- Part of the rear wall of an outdoor log store: stops logs sliding out, lets air through and helps keep the frame square.
- Heights are from the ground. Rails with a flush rear face lie in front of it at 110 to 164, 165 to 205, 600 to 640 and 1,025 to 1,065 mm.
- A roof tie lies behind it at 1,480 to 1,574 mm. The tie's front face is 18 mm behind the rails' rear face.
- A gable board starts above it at 1,588 mm.
- The boards on either side leave a space 116 mm wide.
- Load: logs may push backward with 200 N at one spot.
- Nothing but the feet may come within 90 mm of the ground.
- Rain from behind; swelling of about 1% across the grain.
- Make 1,200 a year.

Rails in front and a tie behind leave 18 mm, so that is the thickness. A pine board 100 mm wide in the 116 mm space gives 8 mm of air on each side and room for 1 mm of swelling. It runs upright from 115 to 1,587 mm, 1,472 mm long, so water drains along the grain.

The longest span between screws is 477 mm. A push of 200 N there gives 200 × 477 / 4 / 5,400 = 4.4 MPa.

Screws go in pairs 50 mm apart, because a single screw would let the board pivot as the frame sways. Six 4.5 mm holes are countersunk from behind, for the lowest rail and the two upper ones. The top two are countersunk from inside, since the tie lies on the other side. The lowest pair stands 28 mm from the end, against splitting. The board is sawn to length, jig-drilled and stained.

The model, in OpenSCAD:

```openscad
// Back board, upright: z = 0 is its foot, 115 mm above the ground, and +y is the rear.

$fn = 96;

FOOT = 110; // ground clearance
LEVELS = [205, 640, 1065]; // tops of the floor and the two shelves
RAIL_H = 40;
CLAD = 18; // thickness of the board
EASE = 2; // radius on the long edges of planed stock
PLAY = 1;
RAIL_Z = [for (z = LEVELS) z - RAIL_H / 2];
BACK_W = 100;
BACK_FOOT = FOOT + 5;
GABLE_H = 160;
GABLE_Z = 1668;
CLAD_SCREW = [4, 50];
END_GAP = 28;
BACK_PAIR = [-25, 25];
ON_TIE_Z = 1500;

GABLE_FOOT = GABLE_Z - GABLE_H / 2;
ON_FRAME = [for (x = BACK_PAIR, z = [BACK_FOOT + END_GAP, RAIL_Z[1], RAIL_Z[2]]) [x, z - BACK_FOOT]];
ON_GABLE = [for (x = BACK_PAIR) [x, ON_TIE_Z - BACK_FOOT]];

bore = CLAD_SCREW[0] + 0.5;
countersink = 2 * CLAD_SCREW[0];
eps = 0.01;

module board() {
    linear_extrude(GABLE_FOOT - PLAY - BACK_FOOT)
        offset(r = EASE)
            square([BACK_W - 2 * EASE, CLAD - 2 * EASE], center = true);
}

// Screw hole down from z = 0, with a 90 degree countersink
module screw_hole() {
    translate([0, 0, -CLAD - eps])
        cylinder(d = bore, h = CLAD + 2 * eps);
    translate([0, 0, -countersink / 2])
        cylinder(r1 = 0, r2 = countersink / 2 + eps, h = countersink / 2 + eps);
}

difference() {
    board();

    for (p = ON_FRAME)
        translate([p[0], CLAD / 2, p[1]])
            rotate([-90, 0, 0])
                screw_hole();

    for (p = ON_GABLE)
        translate([p[0], -CLAD / 2, p[1]])
            rotate([90, 0, 0])
                screw_hole();
}
```
